In a two-pole, 50 Hz cage motor for a pump, this part carries the magnetic flux through the rotor and passes the torque to the shaft. It sits on a magnetic steel shaft with a 36.06 mm seat, turns inside a stator of 98 mm bore, 168 mm length and 30 slots, and holds an aluminium cage that is cast into it, with end rings of 46 mm bore and 96 mm outside on both its faces. It runs at 2,900 rpm with up to 70 N m and an estimated 0.7 T in the air gap, and 3,000 are needed a year.

Stamped sheets of 0.5 mm, interlocked into a stack, keep eddy currents small and give all the cage's slots without machining. The stack is 168 mm long, like the stator. Its outside of 96.8 mm leaves an air gap of 0.6 mm.

There are 26 slots, not the stator's 30, and they twist by 12°, one stator slot. Otherwise the teeth would line up together and the torque would pulse. The slots are closed by 0.6 mm of steel, which holds the molten aluminium in.

The teeth between them are 4.6 mm wide and carry about 0.7 × 11.7 / 4.6 = 1.8 T. Under the slots 13.5 mm of steel remains on each side of the shaft. Alone it would need 0.7 × 96.8 / 27 = 2.5 T, beyond saturation, so the design relies on the magnetic shaft to share the flux.

The 36 mm bore is shrunk on with 0.06 mm. Even 10 MPa of pressure would hold 0.15 × 10 × π × 36 × 168 × 18 = 510 N m, so no key is needed.

The part in build123d (millimetres):

```python
"""Rotor core."""

import functools
import math
from build123d import *

CORE_SEAT_D = 36
CORE_LONG = 168
STATOR_BORE = 98
AIR_GAP = 0.6
SLOTS = 30
BARS, BAR_R, ROTOR_TOOTH, SKEW = 26, (31.5, 47.8), 4.6, 360 / SLOTS  # closed slots, skewed by one of the stator's
ROTOR_D = STATOR_BORE - 2 * AIR_GAP


def both_sides(points):
    """Half an outline and its mirror image about u = 0."""
    return points + [(-p[0], *p[1:]) for p in reversed(points)]


def ring(bore, outside, thick):
    with BuildPart() as part:
        with BuildSketch():
            Circle(outside / 2)
            Circle(bore / 2, mode=Mode.SUBTRACT)
        extrude(amount=thick)
    return part.part


def bar_section():
    """Pear-shaped, between parallel teeth; it points along v."""
    sin, cos = math.sin(math.pi / BARS), math.cos(math.pi / BARS)
    centres = (BAR_R[0] - ROTOR_TOOTH / 2) / (1 - sin), (BAR_R[1] + ROTOR_TOOTH / 2) / (1 + sin)
    foot, right, left, other = both_sides([(abs(end - c) * cos, c - abs(end - c) * sin) for c, end in zip(centres, BAR_R)])
    with BuildSketch() as bar:
        with BuildLine():
            Line(foot, right)
            ThreePointArc(right, (0, BAR_R[1]), left)
            Line(left, other)
            ThreePointArc(other, (0, BAR_R[0]), foot)
        make_face()
    return bar.sketch


@functools.cache
def rotor_bars():
    with BuildPart() as bar:
        loft([Pos(0, 0, k * CORE_LONG / 2) * Rot(0, 0, k * SKEW / 2) * bar_section() for k in range(3)])
    return [bar.part.rotate(Axis.Z, k * 360 / BARS) for k in range(BARS)]


bore = CORE_SEAT_D
outside = ROTOR_D

with BuildPart() as stack:
    add(ring(bore, outside, CORE_LONG))
    add(rotor_bars(), mode=Mode.SUBTRACT)

result = stack.part
```
